This is the pin that a drone's folding arm swings on, through up to 93 degrees by hand. There are six on each aircraft, 3,000 a year.

Take the middle of the pin as datum. Two fixed aluminium cheeks, with reamed 6 mm bores, lie from 8.1 to 13.1 mm on each side; the pin turns in them. Outside them the arm's two side plates, 2 mm thick with reamed 4.5 mm holes, have their inner faces at 13.5 mm. They turn with the pin, are held on by an M3 x 6 screw at each end, and must be free to draw inward 0.15 mm a side. Two spring hooks, 4.2 mm inside and 5.2 mm wide, sit at 2.75 mm either side of the middle. They snap on after the pin has been pushed through the cheeks.

At the acceptance test each side plate pulls with 640 N across the pin, and each cheek holds against it. No lubrication, outdoors, dry.

The pin must turn dry in aluminium bores and carry the acceptance load, so it is nickel aluminium bronze C63000, which runs dry there. It is bought as bar with a certified yield of at least 450 MPa, since softer bar is sold under the same number. It is slower to turn and tap than brass. The journals are 5.94 mm, 0.06 mm under the bores.

At each end a 4.47 mm spigot, 1.8 mm long, stands in the side plate's reamed hole, so the plate's pull does not shear the screw. The shoulders lie at 13.35 mm, which leaves the plates their 0.15 mm. The spigots end 0.35 mm inside the plates' outer faces, so the screw heads clamp the plates. The M3 threads are 7 mm deep, and the screws reach 5.65 mm in.

A waist 4 mm in diameter and 11 mm long takes both hooks side by side and keeps them off the cheeks. It is the weak spot: 640 N x 3.7 mm / 6.3 mm³ = about 380 MPa if the cheeks bear at their middle. Brass yields at about 310 and would miss the acceptance load by nearly a fifth; the bronze's 450 is about 1.2 times the stress. A thicker waist would not fit the hooks. The cheek bores will take part of that bending, but the choice does not count on it, and this needs a load test.

The model, in CadQuery:

```python
"""Pivot pin. Stands in the side plates; turns in the cheeks. The springs hook round its waist."""

import cadquery as cq

M3 = 3
CLAMP_H = 13.5
PIVOT_D, PIN_TAP = 6, 7
SPIGOT_D, SPIGOT_L, SPIGOT_PLAY, SHOULDER_EDGE = 4.5, 1.8, 0.03, 0.2  # the spigots stand in reamed holes
CLAMP_DRAW = 0.15  # the shoulders stand back by this on each side, so that the side plates can draw inward
PIN_HALF = CLAMP_H - CLAMP_DRAW
WAIST_D, WAIST_L = 4, 11  # the waist, where the springs hook on; it needs C63000 bronze with a yield of at least 450 MPa
RUN_PLAY = 0.06
SIDES = (1, -1)


def turned(half_section):
    """A solid of revolution about z from (radius, z) points."""
    return cq.Workplane("XZ").polyline(half_section).close().revolve(360, (0, 0, 0), (0, 1, 0))


def both_ways(half):
    """A half section from the middle to one end, completed for the other end."""
    return [*half, (0, half[-1][1]), (0, -half[-1][1]), *[(r, -z) for r, z in reversed(half)]]


def tapped_pin(half, depth=PIN_TAP):
    pin = turned(both_ways(half))
    for s in SIDES:
        pin = pin.cut(cq.Workplane("XY", origin=(0, 0, s * half[-1][1])).circle(M3 / 2).extrude(-s * depth))
    return pin


def rod_end(d, z):
    return [(d / 2, z - 0.3), (d / 2 - 0.3, z)]


def spigot_end(d, z, length):
    """A shoulder at z, and beyond it the spigot that stands in a reamed hole."""
    r = (SPIGOT_D - SPIGOT_PLAY) / 2
    return [(d / 2, z - SHOULDER_EDGE), (d / 2 - SHOULDER_EDGE, z), (r, z), *rod_end(2 * r, z + length)]


d = PIVOT_D - RUN_PLAY

result = tapped_pin([(WAIST_D / 2, WAIST_L / 2), (d / 2, WAIST_L / 2), *spigot_end(d, PIN_HALF, SPIGOT_L)])
```
